Head of a prosthetic hand; it guides three fingers, 120° apart. 100 a year. Datum: housing's front face, x forward on the axis, z toward the housing's upper half. At mid-turn one finger points to +y.

- Housing, in an upper and a lower half that close round the neck: 32.9 mm bore back to −13.5, with a 29.4 mm rib from −9.4 to −6. A 50° tooth on the lower half's rib, centred on −z, reaches in to radius 12.3. Collar outside: 41 mm.
- The head turns 100° each way, in 20° clicks. A sprung 90° wedge, also on −z, presses forward on its rear end at radius 10 to 14, tip at −12.15.
- Seal: O-ring 29 × 2 at −2.8.
- A 12 mm square tube ends at −7. Ahead of it a 15.7 mm flange slides; its front face must stop at 14.65. Just ahead of the flange rides the hub on which the fingers pivot. It goes in from the front with them: core 11 mm across, three arms 4 mm wide that reach out to radius 8.7.
- Fingers: 9.6 mm wide. Each has a cross pin, 4 × 17.1 mm with 1.3 mm chamfers, that runs straight from x 4.1, radius 8.0 to x 20.4, radius 13.0, and carries 93 N.
- A soft nose plugs into the front with three 5 mm lugs between the fingers, radius 9.5 to 17.

One piece has to be bearing, cam and click ring at once, which suits printing. I print it in solid ABS, upright on its front face: neck and grooves come out round, and the lips over the rails bend along the layers.

The outside is 38 mm. The 32.2 mm neck has a groove for the housing's rib, a deeper arc for the tooth, and an O-ring groove 29.4 mm across. Eleven V notches, 1.2 mm deep, give the clicks.

Inside, a 16 mm bore guides the flange and ends in a shoulder at 14.65. Each finger gets a 10 mm slot, whose walls take side loads, and a pair of rails rising at 17°. They are 4.2 mm high and span 17.4 mm. They open to the front, so the fingers slide in. Each pin end bears on 2.2 mm: 93/(2 × 2.2 × 4) = 5 MPa. Corners of R1.5 ease the lips' roots and clear the pin's chamfers. Three pockets take the lugs.

The model, in CadQuery:

```python
"""Cylinder."""

import math
import cadquery as cq

FIT = 0.2  # room round what lies in a printed pocket
HEAD_R, HEAD_X = 19, (0.3, 22)
ROLL_TRAVEL = 100  # each way
NECK_R, NECK_END_X, NECK_BORE_R, NECK_FLOOR_X = 16.1, -13.2, 10, -6.6
RIB_X, RIB_R = (-9.4, -6), 14.7  # the body's rib, in the neck's groove
TOOTH_R, TOOTH_HALF = 12.3, 25  # the roll stop on the lower half's rib
ORING_X = -2.8
ORING_GROOVE_W = 2.6
ORING_GROOVE_R = 14.7  # 70 Shore A, greased and squeezed by an eighth: it centres the neck and keeps dust out
ROLL_STEP, NOTCH_DEPTH = 20, 1.2  # square V notches in the neck's end
FINGER_ANGLES = (0, 120, 240)
SLOT_W, SLOT_DEEP_R, SLOT_MOUTH_X = 10, 9.2, 11.5
HUB_WAY_R = 6  # the front bore, through which the hub goes in
RAIL_SLOPE, RAIL_W, RAIL_SPAN, RAIL_SPARE, RAIL_CORNER_R = 17, 4.2, 17.4, 0.6, 1.5  # RAIL_SPARE: behind the pinching guide pin
LUG_R = (9.5, 17)
LUG_HALF = (1.8, 5.5)
LUG_FLOOR_X = 15
ROOT_X, ROOT_R = -0.5, 6.2  # the finger's pivot on the hub, with the hand closed
LINK_PINCH, LINK_CLOSED, LINK_OPEN = 14, 20, 65  # the inner link's angle to the rod; under 20 the tips have met and the springs wind
HUB_HALF = 2.5
HUB_PLAY = 0.05
SLEEVE_FLANGE_D = 15.7
SLEEVE_FLANGE_T = 1.2
GUIDE_AT = 7.5
SLEEVE_L = 2 * (HUB_HALF + HUB_PLAY)
ROD_END_X = ROOT_X - SLEEVE_L / 2 - SLEEVE_FLANGE_T


def sin(a):
    return math.sin(math.radians(a))


def cos(a):
    return math.cos(math.radians(a))


def polar(r, a):
    return r * cos(a), r * sin(a)


def rod_travel(link_angle):
    """How far the rod stands out from the closed hand when the rails have swung the inner links to that angle."""
    return round(GUIDE_AT * ((sin(link_angle) - sin(LINK_CLOSED)) * cos(RAIL_SLOPE) / sin(RAIL_SLOPE) + cos(LINK_CLOSED) - cos(link_angle)), 1)


GUIDE_CLOSED = (ROOT_X + GUIDE_AT * cos(LINK_CLOSED), ROOT_R + GUIDE_AT * sin(LINK_CLOSED))
PINCH, STROKE = rod_travel(LINK_PINCH), rod_travel(LINK_OPEN)
OPEN_STOP_X = ROD_END_X + SLEEVE_FLANGE_T + STROKE  # the cylinder's shoulder, which the sleeve's flange meets


def turned(part, angle):
    return part.rotate((0, 0, 0), (1, 0, 0), angle)


def sector(r, angles, z):
    """A part of a ring about Z."""
    return (
        cq.Workplane("XZ")
        .polyline([(r[0], min(z)), (r[1], min(z)), (r[1], max(z)), (r[0], max(z))])
        .close()
        .revolve(angles[1] - angles[0], (0, 0, 0), (0, 1, 0))
        .rotate((0, 0, 0), (0, 0, 1), angles[0])
    )


def make_lugs():
    """The nose's three lugs, between the fingers."""
    lug = (
        cq.Workplane("YZ", origin=(LUG_FLOOR_X, 0, 0))
        .polyline([(LUG_R[0], -LUG_HALF[0]), (LUG_R[1], -LUG_HALF[1]), (LUG_R[1], LUG_HALF[1]), (LUG_R[0], LUG_HALF[0])])
        .close()
        .extrude(HEAD_X[1] - LUG_FLOOR_X)
        .edges("|X")
        .fillet(1.5)
    )
    return [turned(lug, angle) for angle in (60, 180, 300)]


def make_cylinder():
    """Its bore guides the hub sleeve's flange, and stops it at full opening, with the guide pins still in their rails."""
    groove = (RIB_X[0] - FIT / 2, RIB_X[1] + FIT / 2)
    ring = (ORING_X - ORING_GROOVE_W / 2, ORING_X + ORING_GROOVE_W / 2)
    bore_r = SLEEVE_FLANGE_D / 2 + 0.15

    # a rail on each side of the finger, open to the front; its round corners ease the root of the lip over it
    back = cq.Vector(*GUIDE_CLOSED) - cq.Vector(*polar(RAIL_SPARE - PINCH, RAIL_SLOPE))
    middle = back + cq.Vector(*polar(HEAD_X[1] / 2, RAIL_SLOPE))
    rails = (
        cq.Workplane("XY", origin=(0, 0, -RAIL_SPAN / 2))
        .pushPoints([(middle.x, middle.y)])
        .slot2D(HEAD_X[1] + RAIL_W, RAIL_W, RAIL_SLOPE)
        .extrude(RAIL_SPAN)
        .faces("|Z")
        .edges()
        .fillet(RAIL_CORNER_R)
    )
    # the slot
    slot = (
        cq.Workplane("XY", origin=(0, 0, -SLOT_W / 2))
        .polyline([
            (NECK_FLOOR_X, 0), (HEAD_X[1] + 1, 0), (HEAD_X[1] + 1, HEAD_R + 1), (SLOT_MOUTH_X, HEAD_R + 1),
            (SLOT_MOUTH_X, HEAD_R - 2), (ROOT_X + PINCH - HUB_HALF, SLOT_DEEP_R), (NECK_FLOOR_X, SLOT_DEEP_R),
        ])
        .close()
        .extrude(SLOT_W)
    )
    finger_way = rails.union(slot)

    notch = (
        cq.Workplane("XY")
        .polyline([(NECK_END_X + NOTCH_DEPTH, 0), (NECK_END_X, NOTCH_DEPTH), (NECK_END_X, -NOTCH_DEPTH)])
        .close()
        .extrude(-HEAD_R)
    )

    part = (
        cq.Workplane("XY")
        .polyline([
            (HEAD_X[1], HUB_WAY_R), (HEAD_X[1], HEAD_R), (HEAD_X[0] + 0.3, HEAD_R), (HEAD_X[0], HEAD_R - 0.3), (HEAD_X[0], NECK_R),
            (ring[1], NECK_R), (ring[1], ORING_GROOVE_R), (ring[0], ORING_GROOVE_R), (ring[0], NECK_R),
            (groove[1], NECK_R), (groove[1], RIB_R - 0.3), (groove[0], RIB_R - 0.3), (groove[0], NECK_R),
            (NECK_END_X + 0.6, NECK_R), (NECK_END_X, NECK_R - 0.6),
            (NECK_END_X, NECK_BORE_R), (NECK_FLOOR_X, NECK_BORE_R), (NECK_FLOOR_X, bore_r + 0.3), (NECK_FLOOR_X + 0.3, bore_r),
            (OPEN_STOP_X, bore_r), (OPEN_STOP_X, HUB_WAY_R),
        ])
        .close()
        .revolve(360, (0, 0, 0), (1, 0, 0))
    )
    for angle in FINGER_ANGLES:
        part = part.cut(turned(finger_way, angle))
    for lug in make_lugs():
        part = part.cut(lug)
    reach = ROLL_TRAVEL + TOOTH_HALF
    part = part.cut(sector((TOOTH_R - 0.3, RIB_R), (-reach, reach), groove).rotate((0, 0, 0), (0, 1, 0), 90))  # the roll stop's way
    for angle in range(-ROLL_TRAVEL, ROLL_TRAVEL + 1, ROLL_STEP):
        part = part.cut(turned(notch, angle))
    return part


result = make_cylinder()
```
